Four strips sweep the floor from a turning roller in a robot vacuum cleaner. This part is the roller's body, between two end caps.

- The strips sit at 90 degrees to each other. Each has a T-shaped foot 3.4 mm wide and 1.5 mm thick, its outer face at 8.5 mm radius, and a neck 1.4 mm wide. They slide in from the end.
- Each cap has a plug 8.9 mm square and 9 mm long, and a flange 26 mm in diameter.
- The flanges are 141 mm apart.
- The strips' tips run at about 20 mm radius and need at least 8 mm of free height to flex.
- The roller turns at 1,200 rpm; a jam puts up to 0.2 N m through the driving cap.
- Hair, grit and damp dust.
- 60,000 a year.

Everything this part holds runs straight from end to end, so one section serves the whole length. It is extruded in ABS and cut to 141 mm, which avoids long cores in a mould.

The outside is 22 mm in diameter, leaving the strips about 9 mm to flex. Four T-slots give the feet 0.1 mm of play on each face: 3.6 mm wide inside, with a 1.6 mm neck. The lips over the feet are 2.4 mm thick, as is the wall between each slot and the bore.

The bore is 9 mm square, so the caps drive the core by shape as well as by glue. In a jam the flanks see only about 3 × 200 / (8.9² × 9) = 0.8 MPa. The slots are open at both ends; the strips slide in before the caps' flanges close them.

CAD program (CadQuery, mm):

```python
"""Roller core."""

import cadquery as cq

WALL = 2.0
ROLLER_L = 145
CORE_R = 11
CORE_BORE = 9


def tee(play, tip, tip_width):
    """Section of a strip that slides into a T-slot of the roller."""
    half = [(7 - play, 1.7 + play), (8.5 + play, 1.7 + play), (8.5 + play, 0.7 + play), (CORE_R + 1, 0.7 + play), (tip, tip_width / 2)]
    return cq.Workplane("XY").polyline(half + [(r, -w) for r, w in half[::-1]]).close()


def make_roller_core():
    core = (
        cq.Workplane("XY", origin=(0, 0, WALL))
        .circle(CORE_R)
        .rect(CORE_BORE, CORE_BORE)
        .extrude(ROLLER_L - 2 * WALL)
    )
    slot = tee(0.1, CORE_R + 2, 2).extrude(ROLLER_L)
    for a in (0, 90, 180, 270):
        core = core.cut(slot.rotate((0, 0, 0), (0, 0, 1), a))
    return core


result = make_roller_core()
```
